- Carries a toy robot's head, and lets a child turn it 45° each way and no further.
- Datum: the turning axis, and the height of the flange seat in the torso (z 0, up positive).
- Torso, in two halves that close round the neck: shelf with a 25 mm hole; above it a groove 28.4 mm in diameter, flared to 3 mm high where the halves meet beside the axis, to lead the flange in; 1.3 mm from there it is 2.1 mm high, and its draft narrows it to 1.85 mm at front and rear, where the floor reaches z 0; then a 25.2 mm bore up to z 3.5.
- Two stop ribs hang under the shelf, behind the axis. Their front faces lie in the plane through it, 10 to 15 mm out on each side, from z −2.83 to −0.47.
- Head: its underside crosses the axis near z 4.8 and tilts 3°, higher in front. It has a 10.2 mm hole in the middle, centred 0.95 mm in front of the axis, and pilot holes for 2.2 mm screws 8 mm to each side of that centre.
- A plug of 4.5 × 3.5 mm passes through.
- Loads: 50 N down, 1 N m against a stop.
- 200,000 a year.

The torso closes round the neck, so a plain flange can be both bearing and lock. I make the piece as an upturned ABS cup with a 1.6 mm wall.

The 28 mm flange rests on the rim of the 25 mm hole: 50 N on 125 mm² is 0.4 MPa. The groove's draft makes front and rear bear first, but on a fifth of the rim it is still only 2 MPa.

The cup's top is cut at the head's 3° and is 1.5 mm thick. Screws go up from inside the cup. A low collar round the 7.6 mm wire bore enters the head's middle hole and centres it.

A lug below the flange spans 90° at the front. That leaves 45° to the rib on either side. At 1 N m it presses with 86 N on 3.1 mm², or 28 MPa. The long lug has ample root, so the contact face is what limits it.

CAD program (FreeCAD, mm):

```python
"""Neck. A cup whose sloping top is screwed under the head; the lug under its flange meets two ribs in the nape.
Z is the turning axis and -Y the front; the flange seat, z 0 in the brief, lies at Z = 76.7 here."""

import math
import FreeCAD as App
import Part
from FreeCAD import Vector

PZ = Vector(0, 0, 1)
WALL = 1.6
DRAFT = 0.6
CLEAR = 2.4
SEAT = 1.5
COLLAR_TOP = 80.2
NECK_D, NECK_FLANGE_D, NECK_FLANGE_Z, NECK_FLANGE_T, NECK_LUG_H = 25, 28, 76.7, 1.7, 3
HEAD_TURN = 45
NECK_SCREW_X = 8
NECK_BORE = 7.6
HEAD_Z, HEAD_TILT = 99.7, 3
HEAD_HIGH = 18.2


def slope(degrees):
    return math.tan(math.radians(degrees))


def cone(at, along, d, length, draft=DRAFT):
    """A round boss or core pin: d at its root, thinner by the draft toward its tip."""
    if draft:
        return Part.makeCone(d / 2, d / 2 - length * slope(draft), length, at, along)
    return Part.makeCylinder(d / 2, length, at, along)


def turned(points, angle=360):
    """A solid turned about Z from (radius, height) corners."""
    corners = [Vector(r, 0, z) for r, z in points]
    section = Part.Face(Part.makePolygon(corners + corners[:1]))
    return section.revolve(Vector(0, 0, 0), PZ, angle)


def lug(inner, outer, start, end, middle, swing):
    """A sector about Z that swings so far between two ribs, which end in one plane through the axis."""
    span, lean = 180 - swing, abs(end - start) * slope(DRAFT)
    sector = turned([(inner, start), (outer, start), (outer - lean, end), (inner + lean, end)], span)
    return sector.rotated(Vector(0, 0, 0), PZ, middle - span / 2)


def below(shape, top, drop=0):
    """The part of a shape that lies under the top plane, lowered by the drop."""
    waste = Part.makeBox(60, 60, 60, Vector(-30, -30, -drop))
    return shape.cut(waste.transformed(top.toMatrix()))


NECK_TOP = (App.Placement(Vector(0, 0, HEAD_Z), App.Rotation(PZ, Vector(0, slope(HEAD_TILT), 1)))
            * App.Placement(Vector(0, 0, -HEAD_HIGH), App.Rotation()))

r, flange_top = NECK_D / 2, NECK_FLANGE_Z + NECK_FLANGE_T
neck = below(turned([(0, NECK_FLANGE_Z), (NECK_FLANGE_D / 2, NECK_FLANGE_Z), (NECK_FLANGE_D / 2, flange_top - 0.3),
                     (NECK_FLANGE_D / 2 - 0.3, flange_top), (r, flange_top),
                     (r, COLLAR_TOP), (r - 0.1, 84), (0, 84)]), NECK_TOP)
neck = neck.cut(below(cone(Vector(0, 0, NECK_FLANGE_Z), PZ, NECK_D - 2 * WALL, 8), NECK_TOP, SEAT))
neck = neck.fuse(lug(r - WALL + 0.05, r - 0.2, NECK_FLANGE_Z + 0.5, NECK_FLANGE_Z - NECK_LUG_H, -90, 2 * HEAD_TURN))
neck = neck.fuse(cone(NECK_TOP.Base, NECK_TOP.Rotation.multVec(PZ), NECK_BORE + 2.4, 1.4, 3)).removeSplitter()
for x, d in ((0, NECK_BORE), (NECK_SCREW_X, CLEAR + 0.1), (-NECK_SCREW_X, CLEAR + 0.1)):
    neck = neck.cut(cone(NECK_TOP.multVec(Vector(x, 0, 0)) - Vector(0, 0, 2), PZ, d, 4, 0))

result = neck.removeSplitter()
Part.show(result)
```
